A cleaning robot stands on two rocking wheel beams, each a welded box 200 mm wide inside; design the plate that forms either long side, 200 a year, for outdoor use. Measured from the rocker pin's axis, the pin's end cap has a 59.7 mm pilot and six M6 screws on a 96 mm circle, with a 116 mm doubler disc welded behind it; the box's top face lies 100 mm below the axis; and the steering pins stand 875 mm to each side, where an end pad with its underside 200 mm below the axis runs from 670 mm to the steering pin, and on round it in a half circle of 100 mm radius; a bent strip carries the box's wall on from 875 mm. A thin sheet will close the box along whatever lower edge you choose, down to 340 mm below the axis, but clear of what turns with the wheels: a motor that reaches up to 290 mm below the axis, within 342 mm of the steering pin, and a gear guard that reaches up to 206.5 mm below it, within 225 mm, and with its crown up to 202 mm below it, within 189 mm. Each wheel pushes up at its steering pin with 3.7 kN at worst, shared by the two sides.

The plate is a beam held at its middle and loaded at its ends, so its depth should follow the bending moment. I cut it from 4 mm S355, which welds easily to the rest of the box.

At the end pad's inner edge the depth is fixed at 100 mm. There 1.84 kN × 205 mm = 377 N m gives 57 MPa. The lower edge then slopes down to 305 mm below the pin, which makes the plate 205 mm deep over the middle 570 mm. Even the full 1,610 N m at the pin stays within 58 MPa there. The slope passes 53 mm over the turning motors, but only 1 mm over the gear guards, 650 mm from the rocker pin, so the closing sheet must not bulge downward there. The straight end beyond it passes 2 mm over the guards' crowns, so welds under it must be kept flush.

A lug rises to the pin. Its 72 mm radius leaves 14 mm round the doubler for a weld, and its flanks run tangent to that radius down to 30 mm fillets at the top edge. The 60 mm hole and the six M6 holes are finished after welding, because both lugs of a box must be reamed in line. The outline is symmetrical, so one part serves both sides.

The model, in FreeCAD:

```python
"""Bogie side. Origin at the rocker pin."""

import math
import FreeCAD as App
import Part
from FreeCAD import Vector

ROCKER_Z = 865
CAP_PILOT = 60
CAP_CIRCLE = 96
HALF_BASE = 875
BOGIE_TOP = 765
BOGIE_END = 665
BOGIE_BELLY = 560
BELLY_Y, NECK_Y, LUG_R, LUG_FOOT = 285, 670, 72, 150
SIDE_T = 4


def outline(points):
    """A face through corners (x, y) or (x, y, radius)."""
    corners = [Vector(p[0], p[1], 0) for p in points]
    edges = []
    bends = []
    for i, p in enumerate(points):
        corner = corners[i]
        if len(p) == 2:
            bends.append((corner, None, corner))
            continue
        radius = p[2]
        back = (corners[i - 1] - corner).normalize()
        ahead = (corners[(i + 1) % len(corners)] - corner).normalize()
        inward = (back + ahead).normalize()
        angle = back.getAngle(ahead) / 2
        reach = radius / math.tan(angle)
        middle = corner + inward * (radius / math.sin(angle) - radius)
        bends.append((corner + back * reach, middle, corner + ahead * reach))
    for previous, (start, middle, stop) in zip(bends[-1:] + bends[:-1], bends):
        edges.append(Part.LineSegment(previous[2], start).toShape())
        if middle is not None:
            edges.append(Part.Arc(start, middle, stop).toShape())
    return Part.Face(Part.Wire(edges))


def mirrored(half):
    """The whole of an outline that is symmetric about x = 0."""
    return half + [(-p[0], *p[1:]) for p in half[::-1] if p[0]]


def ring(d, count, start=0):
    """Points evenly round a circle."""
    turns = [math.radians(start + 360 * k / count) for k in range(count)]
    return [(d / 2 * math.cos(a), d / 2 * math.sin(a)) for a in turns]


def holes(d, points):
    """Cutters for holes right through the side."""
    return [Part.makeCylinder(d / 2, SIDE_T + 2, Vector(x, y, -1)) for x, y in points]


top, end, belly = (z - ROCKER_Z for z in (BOGIE_TOP, BOGIE_END, BOGIE_BELLY))
flank = math.atan2(top, LUG_FOOT) + math.acos(LUG_R / math.hypot(top, LUG_FOOT))
half = [(BELLY_Y, belly), (NECK_Y, end), (HALF_BASE, end), (HALF_BASE, top), (LUG_FOOT, top, 30), (0, LUG_R / math.sin(flank), LUG_R)]
side = outline(mirrored(half)).extrude(Vector(0, 0, SIDE_T))
side = side.cut(holes(CAP_PILOT, [(0, 0)]) + holes(6, ring(CAP_CIRCLE, 6)))

result = side
Part.show(result)
```
